Fixed axle for a robot's hub-motor wheel, carried from one side. Distances are from the wheel's middle plane.
- Inboard: a post from 42 to 64 mm with a 17 mm hole; its near face has a slot 21.1 mm wide and 8 mm deep. A 2.5 mm washer lies behind it. The wheel must draw off outward.
- Bearing 25 × 42 × 9 at 24 to 33 inboard, held both ways. Bearing 20 × 37 × 9 at 13 to 22 outboard, free to slide, with a 0.9 mm spring washer behind it.
- Between them the stator carrier, 25 mm bore, 12.5 mm long, its inboard face at 15 inboard.
- On that face a brake, whose 29.1 mm bore surrounds the axle at 15 to 18.5 inboard. A shaft seal 25 × 37 × 5 runs on the axle at 35 to 40 inboard.
- A sensor board on the outboard end, at 22.5, two M2 screws ±6.5 mm.
- Motor wires enter at the inboard end through a socket with a 10 mm tail, and leave inside the motor about 5 outboard.
- Loads: 331 N down; 331 N sideways at the floor, 105 mm below; 20 N·m torque. Wet. 240 a year.

Wires through the middle and a load from one side call for a strong hollow bar: 42CrMo4, turned, milled, zinc plated, and then ground at the bearings and the seal, so that no zinc takes up the bearings' play.

A 10 mm bore runs from the inboard end and narrows to 6 mm at the nose. An 8 mm side port lets the motor wires out. A 29 mm collar stops the 25 mm bearing on one side, and a circlip groove holds the other. The collar's outboard face stops the stator carrier on a 25.05 mm press seat. The outboard spindle is ground to 19.98 mm, so its bearing slides.

Two flats, 21 mm across, sit in the post's slot and take the torque. Behind them a 17 mm journal and an M16 × 1.5 thread pass the post. The loads make 51 N·m at the shoulder; if the journal took it all, it would see 122 MPa. At the thread's relief the wall is only 1.8 mm. A nut tightened to 60 N·m pulls about 19 kN there, or 280 MPa, which this steel bears.

The part in CadQuery (millimetres):

```python
"""Axle. z runs outboard from the wheel's middle plane, so inboard is negative; y is up."""

import cadquery as cq

LEAD_IN = 0.5
SLIP = 0.05  # play of a pilot, off the shaft
SEAT_G6 = 0.02  # a ground seat for a sliding ring lies so far under its bore
END_SLOT = 1.3
LEG_T = 22
LEG_OFFSET = 42
SLOT_DEEP = 8
OUTER = (20, 37, 9)
OUTER_Z = 13
WAVE_H = 0.9
INNER = (25, 42, 9)
INNER_Z = 24
AXLE_CLIP = (23.9, 4.4, 3, 4.2)
CARRIER_Z = (-15, 3)
CARRIER_WEB_Z = -2.5
AXLE_END = -88
AXLE_NOSE = 22.5
AXLE_THREAD = 16
AXLE_JOURNAL = 17
AXLE_FLATS = 21
AXLE_RELIEF, AXLE_COLLAR, AXLE_WAIST, AXLE_SEAT, AXLE_PRESS = (13.6, 3.15), 29, 24.5, 25, 0.05  # the carrier's seat is knurled, and drawn plain
AXLE_BORE, AXLE_VENT, AXLE_PORT, AXLE_PORT_Z, AXLE_BORE_Z = 10, 6, 8, 5, 9.5
AXLE_SHOULDER, AXLE_NECK = -LEG_OFFSET - SLOT_DEEP, -LEG_OFFSET - LEG_T + 1
ENCODER_HOLES = [(0, s * 6.5) for s in (1, -1)]


def corners(points):
    """The closed outline's corners along (u, v) points; a negative third number chamfers that corner."""
    marks = []
    for k, p in enumerate(points):
        here = cq.Vector(p[0], p[1])
        if len(p) < 3:
            marks.append(here)
            continue
        for q in (points[k - 1], points[(k + 1) % len(points)]):
            marks.append(here + (cq.Vector(q[0], q[1]) - here).normalized() * -p[2])
    return [(mark.x, mark.y) for mark in marks]


def groove(d, start, width):
    return cq.Workplane("XY", origin=(0, 0, start)).circle(d / 2 + 5).circle(d / 2).extrude(width)


WAVE_Z = OUTER_Z - WAVE_H
INNER_TOP = INNER_Z + INNER[2]
AXLE_SPINDLE = OUTER[0] - SEAT_G6
AXLE_STEM = INNER[0] - SEAT_G6
AXLE_PROFILE = [(AXLE_BORE / 2, AXLE_END, -LEAD_IN), (AXLE_THREAD / 2, AXLE_END, -1), (AXLE_THREAD / 2, AXLE_NECK), ((AXLE_JOURNAL - SLIP) / 2, AXLE_NECK + LEAD_IN),
                ((AXLE_JOURNAL - SLIP) / 2, AXLE_SHOULDER), (AXLE_STEM / 2, AXLE_SHOULDER, -LEAD_IN), (AXLE_STEM / 2, -INNER_Z), (AXLE_COLLAR / 2, -INNER_Z, -0.3),
                (AXLE_COLLAR / 2, CARRIER_Z[0], -0.3), ((AXLE_SEAT + AXLE_PRESS) / 2, CARRIER_Z[0]), ((AXLE_SEAT + AXLE_PRESS) / 2, CARRIER_WEB_Z - 1), (AXLE_WAIST / 2, CARRIER_WEB_Z),
                (AXLE_WAIST / 2, WAVE_Z, -0.3), (AXLE_SPINDLE / 2, WAVE_Z), (AXLE_SPINDLE / 2, AXLE_NOSE, -LEAD_IN), (AXLE_VENT / 2, AXLE_NOSE), (AXLE_VENT / 2, AXLE_BORE_Z + 1.2), (AXLE_BORE / 2, AXLE_BORE_Z)]
AXLE_GROOVES = [(AXLE_RELIEF[0], AXLE_NECK - AXLE_RELIEF[1], AXLE_RELIEF[1]), (AXLE_CLIP[0], -INNER_TOP - END_SLOT, END_SLOT)]
AXLE_FLAT_L, ENCODER_THREAD = SLOT_DEEP + 1, 6

axle = cq.Workplane("XZ").polyline(corners(AXLE_PROFILE)).close().revolve(360, (0, 0), (0, 1))
for sizes in AXLE_GROOVES:
    axle = axle.cut(groove(*sizes))

flats = (
    cq.Workplane("XY", origin=(0, 0, AXLE_SHOULDER))
    .pushPoints([(s * (AXLE_FLATS + 4) / 2, 0) for s in (1, -1)])
    .rect(4, INNER[0])
    .extrude(AXLE_FLAT_L)
)
port = cq.Workplane("XZ", origin=(0, 0, AXLE_PORT_Z)).circle(AXLE_PORT / 2).extrude(-AXLE_COLLAR)  # the leads leave here
axle = axle.cut(flats).cut(port)

axle = axle.faces(">Z").workplane(origin=(0, 0, AXLE_NOSE)).pushPoints(ENCODER_HOLES).hole(2, ENCODER_THREAD)

result = axle
```
